- Passes the force of a ball screw to the carriage of a robot's lift.
- Datum: screw axis (z, upward), level with the carriage's middle. −y points to the carriage.
- Ball nut: body 28 across and 45 long, pointing up. Its flange, 10 thick, seats from below at z = −20 and has four 5.5 holes on a 38 circle, at 30°, 150°, 210° and 330°.
- Carriage: flat face at y = −20, with four 5.5 holes at x = ±19, z = 8 and 30.
- Cable chain bracket: flat on y = +20, two M3 screws at x = ±16, z = 36.
- Rail runners on both sides leave x ±27. The lift motor's face, which the block passes, is at y = +27.
- Force along the screw: 170 N steady, 900 N at peak.
- Indoors, behind covers.
- 40 a year.

Three flat or round interfaces at right angles call for a milled block, and at 40 a year 6061 bar is the plain choice. It is 50 wide, which leaves 2 to each rail runner, and 40 deep, so that carriage and chain bracket each get their face.

The bore is 28.05 right through, with a lead-in below, and centres the nut. Four M5 threads, 12 deep, hold the nut's flange. Their drill ends at z = −6, well under the first row of carriage screws at z = 8, so the holes don't meet.

At peak, 900 N acts 20 from the carriage: 18 N m. Over the 22 between the two rows that is about 820 N, shared by two M5 screws. The block runs up to z = 40 to give the upper row and the chain bracket's M3 threads their metal. It is tumbled and anodised.

The model, in CadQuery:

```python
"""Nut block."""

import math
import cadquery as cq

NUT_D = 28
NUT_PCD = 38
CARRIAGE_Z = 936
NUT_BLOCK = (50, 40, -20, 40)  # width, depth, bottom and top from the carriage's middle
CHAIN_MOVING_Z = 960


def polar(r, *angles):
    return [(r * math.cos(math.radians(a)), r * math.sin(math.radians(a))) for a in angles]


NUT_HOLES = polar(NUT_PCD / 2, 30, 150, 210, 330)
NUT_BLOCK_HOLES = [(-19, 8), (-19, 30), (19, 8), (19, 30)]
CHAIN_END_HOLES = [(-16, 0), (16, 0)]
PITCH = {3: 0.5, 5: 0.8}


def tapped(body, size, plane, points, depth):
    """A blind thread, with the tap drill 2.5 pitches deeper."""
    drill = round(size - PITCH[size] + 0.04, 1)
    face = cq.Workplane(plane)
    body = body.copyWorkplane(face).pushPoints(points).hole(size, depth)
    return body.copyWorkplane(face).pushPoints(points).hole(drill, depth + 2.5 * PITCH[size])


width, depth, low, high = NUT_BLOCK
bottom = cq.Plane(origin=(0, 0, low), xDir=(1, 0, 0), normal=(0, 0, -1))
front = cq.Plane(origin=(0, -depth / 2, 0), xDir=(1, 0, 0), normal=(0, -1, 0))
back = cq.Plane(origin=(0, depth / 2, 0), xDir=(-1, 0, 0), normal=(0, 1, 0))

housing = (
    cq.Workplane("XY", origin=(0, 0, low))
    .box(width, depth, high - low, centered=(True, True, False))
    .edges("|Z")
    .fillet(2)
)

# A bore for the nut, with its lead-in
housing = (
    housing.copyWorkplane(cq.Workplane(bottom))
    .pushPoints([(0, 0)])
    .hole(NUT_D + 0.05, high - low)
    .faces("<Z")
    .edges(cq.selectors.RadiusNthSelector(-1))
    .chamfer(0.4)
)

housing = tapped(housing, 5, bottom, NUT_HOLES, 12)
housing = tapped(housing, 5, front, NUT_BLOCK_HOLES, 11)
chain_z = CHAIN_MOVING_Z + 12 - CARRIAGE_Z
housing = tapped(housing, 3, back, [(u, v + chain_z) for u, v in CHAIN_END_HOLES], 6)

result = housing
```
